- Two of these tie the sides of a bed-top base together and carry the tracks of a rolling leg support.
- Datum: middle of the member, at the height of the side tubes' axes.
- Side tubes: 22 mm outside, axes 135 mm to each side.
- Tracks: two channels lie on top, between 62 and 80 mm from the middle, their undersides 7.5 mm above the datum.
- Feet: 16 mm round, underneath at 105 mm to each side. The bed or floor is 16 mm below the datum.
- Worst load: someone steps on the middle with 700 N while the feet stand on a hard floor.
- Wiped with disinfectant, indoors.
- 400 a year.

A flat top for the tracks and a flat underside for the feet point to box tube, sawn to length. The tracks ask for a top face 7.5 mm above the side tubes' axes. A section 15 mm high, centred on them, gives that and leaves 8.5 mm for the feet.

I choose 25 x 15 x 1.5 mm in S235, laid flat. Stepped on in the middle, it bends between its feet: 700 x 210 / 4 = 37 N m. With its rounded corners the section modulus is about 475 mm³, so the stress is 77 MPa.

Each end is notched to the 22 mm round of the side tube. The blank is 253 mm long, and the notch bites 2.5 mm deep at mid height. The end then follows the tube closely for welding, and the notches set the distance between the sides in the jig.

The part in build123d (millimetres):

```python
"""Cross member, with its middle at the origin; its length lies along z, and y is up."""

from build123d import *

BASE_D = 22
BASE_Y = 135
CROSS_W, CROSS_H, CROSS_WALL, CROSS_R, CROSS_L = 25, 15, 1.5, 3, 253

with BuildPart() as part:
    with BuildSketch():
        RectangleRounded(CROSS_W, CROSS_H, CROSS_R)
        RectangleRounded(CROSS_W - 2 * CROSS_WALL, CROSS_H - 2 * CROSS_WALL, CROSS_R - CROSS_WALL, mode=Mode.SUBTRACT)
    extrude(amount=CROSS_L / 2, both=True)
    with Locations((0, 0, BASE_Y), (0, 0, -BASE_Y)):
        Cylinder(BASE_D / 2, 2 * CROSS_W, rotation=(0, 90, 0), mode=Mode.SUBTRACT)

result = part.part
```
